Behind each group of four slots in a quadcopter's hollow rails, a window spreads the light of one small lamp and closes the slots. The datum is the middle of the craft's side and the slots' common mid-height. The slots run from 10.7 to 12.5, 14.0 to 15.8, 17.2 to 18.7 and 20.1 to 21.6 mm, and are 5.6, 5.1, 4.3 and 3.6 mm high. The wall is 1 mm thick, leans 1.5° inward above and below mid-height, and turns outward by 29° at 16.8 mm. The lamp, 3.2 × 1.1 × 1.6 mm, sits centred at 14.6 mm, and leads need the room behind it. The same part must serve the mirrored group on the other half of the side. With eight to a craft, that makes 800,000 a year.

One lamp has to light four slots, so the material must scatter light: milky polycarbonate, injection moulded.

The window is a plate 1 mm thick and 6.2 mm high that follows the wall's bend and covers all four slots with some margin. Its top and bottom halves are alike, so turning it over gives the mirrored part, and one mould serves both. The mould parts at that same mid-height. Without draft the upright faces, up to 3.1 mm deep in each mould half, would drag, so each leans in by 0.6° from mid-height toward the top and the bottom. That takes 0.03 mm at most off each face and leaves the fits at mid-height as they are.

A pad enters each slot with 0.1 mm of play all round. The pads place the window while its glue sets, and they end about 0.4 mm below the wall's outer face, where they are not scratched.

On the back two cheeks stand 3.3 mm apart and place the 3.2 mm lamp, which glue holds against the plate. They are no deeper than the lamp, so the leads keep the rest of the channel.

CAD program (build123d, mm):

```python
"""Light window. A diffuser behind four slots; turned over, it serves the other half of the craft's side.

The origin is the craft's centre, at the slots' mid-height. x (u) runs along the side from its middle, z up,
and y outward: the middle of the side lies at y = 40.6.
"""

import math
from build123d import *

DRAFT = 1.5  # textured outer faces
RIB_DRAFT = 0.6
ARM_ANGLE = 45
RAIL = [
    ((31.8, 25.6), (19.0, 17.5), 22.6, 0.4, 23.1, 0.6, 22.0, 11.5, 1.5, 9.8),
    ((31.8, 22.4), (20.0, 15.6), 23.1, 0.3, 23.5, 0.6, 22.0, 10.2, 0.8, 9.8),
    ((31.8, 20.4), (22.5, 14.4), 22.6, 0.3, 23.5, 2.3, 22.0, 10.6, 0.9, 9.8),
    ((37.9, 14.1), (36.0, 10.0), 20.8, 2.1, 23.2, 2.0, 19.8, 12.1, 1.6, 10.5),
    ((45.5, 11.8), (44.5, 7.2), 20.2, 1.7, 21.8, 1.2, 18.5, 12.0, 1.1, 10.9),
    ((48.5, 10.9), (47.3, 5.5), 19.8, 1.6, 21.2, 0.9, 19.3, 12.0, 1.0, 11.0),
    ((56.0, 8.65), (55.4, 5.5), 19.1, 1.0, 19.9, 0.3, 19.4, 12.0, 0.8, 11.2),
    ((62.5, 6.7), (62.0, 4.8), 18.2, 0.5, 18.8, 0.3, 18.4, 12.0, 0.6, 11.4),
    ((68.5, 4.9), (68.0, 3.2), 17.5, 0.4, 17.9, 0.2, 17.6, 12.0, 0.5, 11.6),
    ((75.1, 1.3), (70.4, 1.2), 16.9, 0.3, 17.3, 0.2, 17.1, 12.6, 0.4, 12.3),
]
RAIL_WALL = 1.0
LIGHT_SLOTS = [(10.7, 12.5, 5.6), (14.0, 15.8, 5.1), (17.2, 18.7, 4.3), (20.1, 21.6, 3.6)]  # u from, u to, height
LIGHT_U, LIGHT_H, LIGHT_THICK, LIGHT_PAD = (9.9, 22.2), 6.2, 1.0, 0.7
LAMP, LAMP_U = (3.2, 1.1, 1.6), 14.6


def spun(point, angle):
    """A point in plan, turned about the centre."""
    return tuple(Vector(*point).rotate(Axis.Z, angle))[:len(point)]


def lean_in(height, angle=RIB_DRAFT):
    return abs(height) * math.tan(math.radians(angle))


def star(octant):
    """One rail's edge, mirrored and repeated round the four arms."""
    arm = [(r, -t) for r, t in octant] + octant[::-1]
    return [Vector(*p).rotate(Axis.Z, 90 * k) for k in range(4) for p in arm]


def inset(line, i, depth, z):
    """Corner i of a closed line whose sides have moved in by depth."""
    a, b = (line[i] - line[i - 1]).normalized(), (line[(i + 1) % len(line)] - line[i]).normalized()
    p = line[i] + Vector(0, 0, 1).cross(a + b) * (depth / (1 + a.dot(b)))
    return p.X, p.Y, z


def drafted(corners, half):
    """A block with these corners at mid-height, where the mould parts, drafted toward its top and its bottom."""
    line = [Vector(*p) for p in corners]
    sections = [[inset(line, i, lean_in(z), z) for i in range(len(line))] for z in (-half, 0, half)]
    return Solid.make_loft([Wire.make_polygon(s) for s in sections], ruled=True)


def light_face(u, depth):
    """The point at u that lies depth behind the outer face of the rail, at the light slots."""
    edge = [Vector(*spun(row[0], ARM_ANGLE)) for row in RAIL[2:5]]
    a, b = edge[:2] if u < edge[1].X else edge[1:]
    way = (b - a).normalized()
    return u, a.Y + (u - a.X) * way.Y / way.X - depth / way.X


LIGHT_BACK = RAIL_WALL + lean_in(LIGHT_H / 2, DRAFT) + LIGHT_THICK
LAMP_PLACE = Pos(LAMP_U, light_face(LAMP_U, LIGHT_BACK)[1] - LAMP[1] / 2, 0)

front = LIGHT_BACK - LIGHT_THICK
outer = star([row[0] for row in RAIL])
knee = [spun(inset(outer, 2 * len(RAIL) - 4, depth, 0)[:2], ARM_ANGLE) for depth in (front, LIGHT_BACK)]
with BuildPart() as window:
    add(drafted([light_face(LIGHT_U[0], LIGHT_BACK), knee[1], light_face(LIGHT_U[1], LIGHT_BACK),
                 light_face(LIGHT_U[1], front), knee[0], light_face(LIGHT_U[0], front)], LIGHT_H / 2))
    for u0, u1, high in LIGHT_SLOTS:  # a pad in each slot
        add(drafted([light_face(u0 + 0.1, front + 0.3), light_face(u1 - 0.1, front + 0.3),
                     light_face(u1 - 0.1, front - LIGHT_PAD), light_face(u0 + 0.1, front - LIGHT_PAD)], high / 2 - 0.1))
    with Locations(LAMP_PLACE):  # two cheeks place the lamp
        with GridLocations(LAMP[0] + 0.9, 1, 2, 1):
            with Locations((0, 0.3, 0)):
                deep = LAMP[1] / 2 + 0.1
                add(drafted([(-0.4, -deep), (0.4, -deep), (0.4, deep), (-0.4, deep)], LAMP[2] / 2))

result = window.part
```
